The turning floor of a robot's stand joins the base's main bearing to two uprights that carry the arm. Datum: turning axis, top of the bearing; x forward, mm.
- Bearing inner ring: bore 115, twelve M8 threads on 139.
- Gearbox shaft: 100 outside, 52 bore, end at height 0. Eight M10 screws rise through it on a circle of 76, from 22.5°; two 12 mm dowels at 0° and 180° stand 15 proud.
- Uprights: upright faces 292 apart. Each has M10 threads at x ±14, ±42, ±96, height 43, and dowel holes of 8 at x 0 and 69 (−69 on the left).
- Cables come up the shaft and leave to each upright through a 22 mm way, opposite the outer dowel. One earth wire ends on this part, under an M4 screw on bare metal.
- A tipping stop pin, 24 thick, 205 in front of the axis, reaches height 14 to 20. It must let the stand turn 180° either way from straight ahead. The platform must push it with 5.9 kN.
- Each upright reacts 1,200 N m at peak. 1,000 a year.

This piece turns a flat bearing joint into two upright ones and must stay stiff between them. I make it an open-topped box in cast iron, sand-cast on one core. Top, spigot and the two side faces are milled.

- The side walls are 22 mm thick, because the uprights' M10 screws pull on them from inside the box.
- The floor is 15 mm, thickened to 22 over the bearing. There it takes the shaft's M10 threads and the bearing screws.
- A 114.95 spigot centres it in the bearing, and a 100 mm recess inside that centres the shaft.
- The harness comes up a 50 mm hole, is tied down on the floor and leaves through the walls.
- A dog cast on the rear reaches out to 213 mm and tapers to 26 mm wide. At the start of its nose 5.9 kN × 17 mm gives 29 MPa.
- Six M4 threads in the rim take a closing plate.

The part in build123d (millimetres):

```python
"""Platform. z counts from the floor under the robot: the top of the bearing, height 0 in the brief, lies at z = 221."""

import math
from functools import cache
from build123d import *

def polar(radius, angle, centre=(0, 0)):
    return centre[0] + radius * math.cos(math.radians(angle)), centre[1] + radius * math.sin(math.radians(angle))


def bolt_circle(diameter, count, start=0, centre=(0, 0)):
    return [polar(diameter / 2, start + 360 * k / count, centre) for k in range(count)]


def corners(x, y, centre=(0, 0)):
    return [(centre[0] + i * x, centre[1] + j * y) for i, j in ((1, 1), (-1, 1), (-1, -1), (1, -1))]


def heading(a, b):
    return math.degrees(math.atan2(b[1] - a[1], b[0] - a[0]))


SHOULDER_Z = 595
ORIGIN = (0, 0)
DRAFT = 1
EDGE = 0.5  # lead-in on turned edges
SLIP = 0.05  # a pilot under its recess
PITCH = {3: 0.5, 4: 0.7, 5: 0.8, 6: 1, 8: 1.25, 10: 1.5, 12: 1.5, 16: 1.5}
CLEAR = {3: 3.4, 4: 4.5, 5: 5.5, 6: 6.6, 8: 9, 10: 11}
COUNTERBORE = {3: 6.5, 4: 8, 5: 10, 6: 11, 8: 15, 10: 17}
MOTOR_AT = (88, -263)
CASE_JOINT = 77
OUTPUT_D = 100
OUTPUT_BORE = 52
OUTPUT_BOLTS = bolt_circle(76, 8, 22.5)
OUTPUT_DOWELS, OUTPUT_DOWEL_DEPTH = bolt_circle(76, 2), 16
DECK_JOINT = 160
RING_BORE = 115
RING_TOP = 221
RING_INNER_BOLTS = bolt_circle(139, 12)
DOG = [(-70, 55), (-188, 13), (-213, 13)]  # half its plan
DOG_FOOT = 224
STAND_HALF = 146  # from the middle to each upright
FOOT_ROW = -331
FOOT_BOLTS = [(x, FOOT_ROW) for x in (-96, -42, -14, 14, 42, 96)]
FOOT_DOWELS, FOOT_CABLE_WAY = [(0, FOOT_ROW), (69, FOOT_ROW)], (-69, FOOT_ROW)
PLATFORM_TOP, PLATFORM_FLOOR, PLATFORM_WALL = 281, 243, 22
PLATFORM_SECTION = [(80, 228), (118, 255), (117.5, PLATFORM_TOP)]
PLATFORM_ROOM = [(86, PLATFORM_FLOOR), (108, 259), (108, PLATFORM_TOP + 5)]
PLATFORM_SCREWS = corners(109, 135) + [(28, 135), (-28, -135)]
PLATFORM_EARTH = (20, -95)
PLATFORM_SADDLES = {polar(62, a): a for a in (225, 45)}
AXIS_1 = Plane(Pos(0, 0, DECK_JOINT - CASE_JOINT) * Rot(0, 0, 180 - heading(ORIGIN, MOTOR_AT)))
RIGHT = Plane.XZ.location  # z toward the right side
LEFT = Rot(0, 0, 180) * RIGHT
SHOULDER = Pos(0, 0, SHOULDER_Z)
GEARCASES = {1: AXIS_1.location, 2: SHOULDER * RIGHT * Pos(0, 0, STAND_HALF), 3: SHOULDER * LEFT * Pos(0, 0, STAND_HALF)}


def disc(diameter, at=ORIGIN):
    return Face(Wire.make_circle(diameter / 2, Plane(origin=(*at, 0))))


def outline(points):
    return Face(Wire.make_polygon(points))


def both_sides(points):
    return outline(points + [(-x, y) for x, y in reversed(points)])


def pad(face, start, end, draft=0, on=Plane.XY, mode=Mode.ADD):
    """Extrudes an outline from one height to another; with draft it narrows on its way."""
    solid = Solid.extrude(face.moved(Pos(0, 0, start)), (0, 0, end - start))
    if draft:
        walls = [f for f in solid.faces() if abs(f.normal_at().Z) < 0.5]
        solid = solid.draft(walls, Plane(origin=(0, 0, start), z_dir=(0, 0, end - start)), draft)
    add(solid.moved(on.location), mode=mode)


def holes(places, diameter, start, end, on=Plane.XY, mode=Mode.SUBTRACT):
    with Locations(*[on.location * Pos(*at, (start + end) / 2) for at in places]):
        Cylinder(diameter / 2, abs(end - start), mode=mode)


def tapped(places, size, face, end, on=Plane.XY):
    """Blind threads, drilled two and a half pitches further."""
    holes(places, size, face, end, on)
    holes(places, round(size - PITCH[size], 1), end, end + math.copysign(2.5 * PITCH[size], end - face), on)


def seat(at, diameter, face, floor, on=Plane.XY, relief=0):
    """A bored seat with a lead-in; the relief under it clears a bearing's inner ring."""
    way = math.copysign(1, floor - face)
    holes([at], diameter, face, floor, on)
    with Locations(on.location * Pos(*at, face) * Rot(90 - 90 * way, 0, 0)):
        Cone(diameter / 2 + EDGE, diameter / 2, EDGE, align=(Align.CENTER, Align.CENTER, Align.MIN), mode=Mode.SUBTRACT)
    if relief:
        holes([at], diameter - 5, floor, floor + way * relief, on)


def revolved(points, edge=EDGE, mode=Mode.ADD):
    """Revolves a section of (diameter, z), listed anticlockwise, and chamfers its square outside corners."""
    points, section = [Vector(d / 2, 0, z) for d, z in points], []
    for before, at, after in zip(points[-1:] + points, points, points[1:] + points[:1]):
        a, b = before - at, after - at
        size = min(edge, 0.4 * a.length, 0.4 * b.length)
        square = size and at.X and abs(a.dot(b)) < 1e-9 and a.cross(b).Y > 0
        section += [at + a.normalized() * size, at + b.normalized() * size] if square else [at]
    revolve(outline(section), Axis.Z, mode=mode)


def stepped(start, outside, inside=0, edge=EDGE):
    """A turned body from z = start: each (diameter, z) runs up to that z. inside: a plain bore, or such steps."""
    def line(steps):
        return [point for (d, z), low in zip(steps, [start] + [z for _, z in steps]) for point in ((d, low), (d, z))]
    revolved(line(outside) + line(inside if isinstance(inside, list) else [(inside, outside[-1][1])])[::-1], edge)


@cache
def platform_body():
    with BuildPart() as body:
        pad(both_sides(PLATFORM_SECTION), -STAND_HALF, STAND_HALF, on=Plane.XZ)
        pad(disc(158), PLATFORM_SECTION[0][1], RING_TOP, 3)
        pad(outline(DOG + [(x, -y) for x, y in reversed(DOG)]), PLATFORM_SECTION[1][1], DOG_FOOT, DRAFT)
    return body.part


@cache
def platform_room():
    with BuildPart() as room:
        pad(both_sides(PLATFORM_ROOM), PLATFORM_WALL - STAND_HALF, STAND_HALF - PLATFORM_WALL, on=Plane.XZ)
        pad(disc(OUTPUT_BORE - 2), RING_TOP - 10, PLATFORM_FLOOR)
    return room.part


with BuildPart() as platform:
    add(platform_body())
    stepped(RING_TOP - 4, [(RING_BORE - SLIP, RING_TOP + 1)])
    add(platform_room(), mode=Mode.SUBTRACT)
    seat(ORIGIN, OUTPUT_D, RING_TOP - 4, RING_TOP)
    holes(OUTPUT_BOLTS, 10, RING_TOP, PLATFORM_FLOOR)
    holes(OUTPUT_DOWELS, 12, RING_TOP, RING_TOP + OUTPUT_DOWEL_DEPTH)
    holes(RING_INNER_BOLTS, CLEAR[8], RING_TOP, PLATFORM_FLOOR)
    holes(RING_INNER_BOLTS, COUNTERBORE[8], PLATFORM_FLOOR - 1, PLATFORM_FLOOR)
    tapped(PLATFORM_SCREWS, 4, PLATFORM_TOP, PLATFORM_TOP - 9)
    tapped([*PLATFORM_SADDLES, PLATFORM_EARTH], 4, PLATFORM_FLOOR, PLATFORM_FLOOR - 8)
    for side in (Plane(GEARCASES[2]), Plane(GEARCASES[3])):
        holes(FOOT_BOLTS, CLEAR[10], -PLATFORM_WALL, 0, side)
        holes(FOOT_DOWELS, 8, -15, 0, side)
        holes([FOOT_CABLE_WAY], 22, -PLATFORM_WALL, 0, side)

result = platform.part
```
